On top of a 460 kg stack of steel slabs lies a 12.7 mm acetal plate, which guides the stack inside a column with a bore of 279 × 305 mm. Two M16 tie rods hold the stack together. They come up 32 mm to each side of its centre, along the bore's longer side, and their nuts would sink into the plastic. Design what goes between nuts and plastic. It also carries two M12 lifting eyes: the stack is lowered into the column by them, and later parked on a 25 mm bar that passes through both, along the bore's shorter side. The eyes have a 54 mm ring and an 18 mm thread. We build a dozen a year.

A flat steel plate does both jobs. At 220 × 120 mm it spreads the nuts' force over most of the middle of the acetal, and stays well inside the bore.

The eyes sit 80 mm to each side of the centre, on the line of the parking bar and clear of the nuts. When the stack hangs on them, each pulls with 2.26 kN, and the rods hold the plate down in the middle. Between the two rod holes and the edges 85 mm of width is left, so the stress is 2,260 × 80 / (85 × 19.05² / 6) = 35 MPa. Mild steel S235 is enough. The 19 mm thickness comes from the eyes: it takes the whole length of their thread.

The plate is laser-cut, with two 17.5 mm holes for the rods and two tapped M12, and painted.

The model, in build123d:

```python
"""Weight cap."""

from build123d import *

T19 = 19.05
CLEAR = {3: 3.4, 4: 4.5, 5: 5.5, 6: 6.6, 8: 9, 10: 11, 12: 13.5, 14: 16, 16: 17.5, 20: 21}
CHAIN_Y = 32
WEIGHT_CAP = (220, 120, T19)
WEIGHT_EYE_X = 80
BOTH = (-1, 1)
ON_FLOOR = (Align.CENTER, Align.CENTER, Align.MIN)
CUT = Mode.SUBTRACT


def rounds(places, d, z0, z1, mode=Mode.ADD):
    """A cylinder from z0 to z1 at each place."""
    with Locations(*[at * Pos(0, 0, z0) for at in places]):
        Cylinder(d / 2, z1 - z0, align=ON_FLOOR, mode=mode)


def holes(places, d, z0, z1):
    rounds(places, d, z0, z1, CUT)


with BuildPart() as cap:
    Box(*WEIGHT_CAP, align=ON_FLOOR)
    holes([Pos(0, s * CHAIN_Y) for s in BOTH], CLEAR[16], 0, WEIGHT_CAP[2])
    holes([Pos(s * WEIGHT_EYE_X, 0) for s in BOTH], 12, 0, WEIGHT_CAP[2])

result = cap.part
```
